- Cover behind the rotor mast of an unmanned helicopter, closing the top of its cowl. It gives access to the rear servo's link.
- Datum: x aft of the mast's axis, z above the ground, in mm; everything is symmetrical about the centre plane.
- It rests on the cowl's upper edges, which fall from x 35, z 376 through x 82, z 364 to x 174, z 351. They lie about 44 to either side, drawing in to 35 at the rear end.
- Screw lugs below it, for 2.9 mm thread-forming screws: tops at z 365 (x 62) and z 352 (x 163), each 26 to either side.
- Turning links sweep a radius of 34 round the mast at this height.
- The servo's link moves just behind the mast, under the cover.
- Outdoors, dry. Thirty a year.

Four screws from above release this lid alone, so the cowl round it stays in place. Each screw stands in a 9 mm pillar that reaches down to its lug. Tightening it therefore presses on the pillar and does not bend the roof. The front two pillars run up to z = 376.5, 0.9 mm into the roof, so that they join it all round. Ended 1.5 mm above the screw's seat, as the rear two are, they would stop 1.1 mm short of the roof's underside and hang on the sloping sides by a sliver less than 1 mm high, which can tear and let the front of the lid come loose.

The front edge is cut to a 38 mm radius round the mast, 4 mm outside the turning links. Behind it the lid is hollow and open to the front, with its top at z = 378 to leave height for the servo's link. The roof is about 2.4 mm thick and the foot of each side at least 6 mm wide, which gives a broad rest on the cowl's edge; it is drawn 0.2 mm above that edge, so that the pillars seat first. From x = 158 the lid is solid and tapers down to the rear, where the second pair of screws holds it. A small wedge stands on the roof between x = 106 and 135.

It is printed from PA12 powder, which forms the facets, hollow and pillars together.

CAD program (CadQuery, mm):

```python
"""Cowl lid."""

import cadquery as cq

SIDES = (-1, 1)
CLEAR = {2.2: 2.5, 2.5: 2.9, 3: 3.4, 4: 4.5}
WALL = 2
BOSS_D = 10
SEAT_D = 6.6
COWL_LID_ROWS = [(x, [(w, z + 0.2), (w - 0.5, z + 1.2), (r, top)]) for x, w, z, r, top in
                 [(35, 44, 376.2, 34, 378), (82, 45, 364, 24, 378), (105, 44.1, 360.8, 23, 378), (158, 42.1, 353.3, 20, 370), (174, 35, 351, 30, 353)]]
COWL_PAD, HEAD_ROOM_R = [(106, 376), (106, 381), (135, 376), (135, 372)], 38
COWL_LID_SCREWS = [(62, 26, 365, 373), (163, 26, 352, 356.5)]
PILLAR_TOPS = (376.5, 358)  # the front pair ends inside the roof, the rear pair inside the solid end


def boss(spots, z, d, length):
    """Upright cylinders standing on height z."""
    return cq.Workplane("XY", origin=(0, 0, z)).pushPoints(spots).circle(d / 2).extrude(length)


def skin(rows):
    """A faceted body through its rows."""
    wires = []
    for x, half in rows:
        points = half + [(-y, z) for y, z in half[::-1]]
        wires.append(cq.Wire.makePolygon([cq.Vector(x, y, z) for y, z in points], close=True))
    return cq.Workplane(obj=cq.Solid.makeLoft(wires, True))


room = [(x, [(half[0][0] - 5, half[0][1] - 1), (half[-1][0] - 1, half[-1][1] - WALL - 0.4)]) for x, half in COWL_LID_ROWS[:-1]]
pad = cq.Workplane("XZ").polyline(COWL_PAD).close().extrude(15, both=True)
lid = skin(COWL_LID_ROWS).cut(skin(room)).union(pad)

for (x, y, foot, head), top in zip(COWL_LID_SCREWS, PILLAR_TOPS):
    spots = [(x, s * y) for s in SIDES]
    lid = (
        lid.cut(boss(spots, foot - 3, 9, 3))
        .union(boss(spots, foot, BOSS_D - 1, top - foot))
        .cut(boss(spots, foot, CLEAR[3], 20))
        .cut(boss(spots, head, SEAT_D, 20))
    )

result = lid.cut(boss([(0, 0)], 360, 2 * HEAD_ROOM_R, 30))
```
